- Joins the base of a turbomolecular pump to its casing, and carries the stator discs and the drag stator. Heights are from its lower joint.
- Base: 316 mm across, with a register bore of 200. Its exhaust channel is open from 140 to 200 across. Its top face has the joint's O-ring groove, 220 to 228.4 across, and twelve M6 threads on 298, in six evenly spaced pairs 7° apart.
- Drag stator: body 179.9 across, hanging 52 below a flange 204 across that sits at 68.
- Casing: foot 264 across, bore 233, seated at 68.
- Stator stack: the lowest disc, 225.8 across, rests at 90.5. The spacer above it has a collar, 226 inside and 232 outside, that reaches 2 below the disc.
- Rotor tips: 218 across, between 84 and 89, at 33,000 rpm.
- Vacuum and warm chlorine-bearing gas inside, air outside.
- If the rotor seizes, an estimated 14 to 21 kN m passes up into the casing.
- We need 300 a year.

Every seat here is round and on one axis, so the housing is turned on a vertical lathe, then drilled and reamed in a jig. It is 6061-T6, nickel-plated against chlorine.

One face at 68 mm takes both the drag stator and the casing. The body is therefore solid from 180 to 264 across, with room for drag screws on 192, an O-ring groove and casing screws on 252.

Above that face a collar of 220 bore leaves 1 mm to the rotor tips. Its last 2.5 mm is turned to 225.9, so the spacer centres on it with 0.05 mm of play on each side. 

Twelve M6 screws in shear hold 12 × 20.1 × 480 × 0.126 = 14.6 kN m, less than the worst crash. Six 6 mm pins on 254 share the other 6.4 kN m, or 8.4 kN each. Set 11 mm deep, they press on the aluminium with 8,400/(6 × 11) = 127 MPa, under half its yield.

The part in build123d (millimetres):

```python
"""Middle housing."""

from collections import namedtuple
from math import cos, radians, sin
from build123d import *

PITCH = {3: 0.5, 4: 0.7, 5: 0.8, 6: 1, 8: 1.25, 10: 1.5, 12: 1.5, 9.73: 0.907, 13.16: 1.337}
CLEAR = {3: 3.4, 4: 4.5, 5: 5.5, 6: 6.6, 8: 9}
TAP_DEPTH = {3: 7, 4: 11, 5: 12, 6: 14, 8: 16, 10: 18, 12: 11, 9.73: 10, 13.16: 12}
EDGE = 0.5
DOWN = (Align.CENTER, Align.CENTER, Align.MAX)


def polar(r, angle, *z):
    return (r * cos(radians(angle)), r * sin(radians(angle)), *z)


def circle(r, count, start=0):
    return [polar(r, start + 360 * k / count) for k in range(count)]


def ring(inner, outer, height):
    return [(inner, 0), (outer, 0), (outer, height), (inner, height)]


def lifted(points, z):
    return [(r, h + z) for r, h in points]


Z_HOUSING = 148
Z_CASING = 216
THROAT_R = 110
BARREL_BORE = 116.5
FOOT_R = 132
CASING_SCREWS = circle(126, 12, 15)
SHEAR_PINS = circle(127, 6)
SHEAR_D = 6
SHEAR_SEAT = 11
Z_ROTOR_TOP = 363
ROW_GAP = 1.5
Row = namedtuple("Row", "root height angle thick count")
ROWS = [Row(32, 20, 40, 1.2, 14),
        Row(50, 12, 36, 1.2, 20), Row(59, 8, 30, 1, 24), Row(64, 8, 28, 1, 28), Row(75, 5, 22, 1, 36), *[Row(80, 5, 20, 1, 42)] * 3]
UPPER, MIDDLE, LOWER = Row(50, 9, 35, 1.2, 38), Row(64, 6, 27, 1, 44), Row(80, 4, 20, 0.8, 50)
DISCS = [UPPER] * 2 + [MIDDLE] * 2 + [LOWER] * 3
RIM_R = 113
SPACER_R = 116
NEST = 2.5
Z_ROWS = [Z_ROTOR_TOP - sum(r.height for r in ROWS[:k + 1] + DISCS[:k]) - 2 * k * ROW_GAP for k in range(len(ROWS))]
Z_DISCS = [z - ROW_GAP - disc.height for z, disc in zip(Z_ROWS, DISCS)]
DRAG_R = 90
DRAG_SCREWS = circle(96, 6)
CASING_SEAL = (235, 3)
BASE_R, HOUSING_T, HOUSING_H, STACK_SEAT = 158, 24, Z_CASING - Z_HOUSING, Z_DISCS[-1] - Z_HOUSING
EXHAUST_TO = 100
HOUSING = [(DRAG_R, 4), (EXHAUST_TO - 3, -4), (EXHAUST_TO - 0.04, -4), (EXHAUST_TO - 0.04, 0), (BASE_R, 0), (BASE_R, HOUSING_T), (FOOT_R, HOUSING_T),
           (FOOT_R, HOUSING_H), (BARREL_BORE - 0.2, HOUSING_H), (BARREL_BORE - 0.2, HOUSING_H + 5), (SPACER_R - 1, HOUSING_H + 7),
           (SPACER_R - 1, STACK_SEAT - NEST), (RIM_R - 0.05, STACK_SEAT - NEST),
           (RIM_R - 0.05, STACK_SEAT), (THROAT_R, STACK_SEAT), (THROAT_R, HOUSING_H), (DRAG_R, HOUSING_H)]
HOUSING_SCREWS = circle(149, 6, 15 - 3.5) + circle(149, 6, 15 + 3.5)


def half_section(points, edge=EDGE):
    """A turned section, counter-clockwise in (r, z), with its square outer corners broken."""
    corners = [b for a, b, c in zip(points[-1:] + points, points, points[1:] + points[:1])
               if b[0] > 0 and (Vector(b) - Vector(a)).normalized().cross((Vector(c) - Vector(b)).normalized()).Z > 0.999]
    with BuildSketch(mode=Mode.PRIVATE) as sketch:
        Polygon(*points, align=None)
        if edge:
            chamfer([v for v in sketch.vertices() if any((Vector(v) - Vector(c)).length < 1e-4 for c in corners)], edge)
    return sketch.face()


def turned(points, edge=EDGE, mode=Mode.ADD):
    revolve(Plane.XZ * half_section(points, edge), Axis.Z, mode=mode)


def seal_groove(seal, z, way=-1):
    bore, cord = seal
    return lifted(ring(bore / 2, bore / 2 + 1.4 * cord, 0.75 * cord), z + min(0, way * 0.75 * cord))


def at(points, z=0, turn=Rot()):
    return [Pos(x, y, z) * turn for x, y in points]


def drilled(places, d, depth):
    with Locations(*places):
        Cylinder(d / 2, depth, align=DOWN, mode=Mode.SUBTRACT)


def tap_drill(d):
    return round(d - PITCH[d] + 0.001, 1)


def tapped(places, d, depth=None):
    depth = depth or TAP_DEPTH[d]
    drilled(places, d, depth)
    drilled(places, tap_drill(d), depth + 2 * PITCH[d])


with BuildPart() as part:
    turned(HOUSING)
    turned(seal_groove(CASING_SEAL, HOUSING_H), 0, Mode.SUBTRACT)
    drilled(at(HOUSING_SCREWS, HOUSING_T), CLEAR[6], HOUSING_T)
    tapped(at(CASING_SCREWS, HOUSING_H), 6)
    drilled(at(SHEAR_PINS, HOUSING_H), SHEAR_D, SHEAR_SEAT)
    tapped(at(DRAG_SCREWS, HOUSING_H), 5)

result = part.part
```
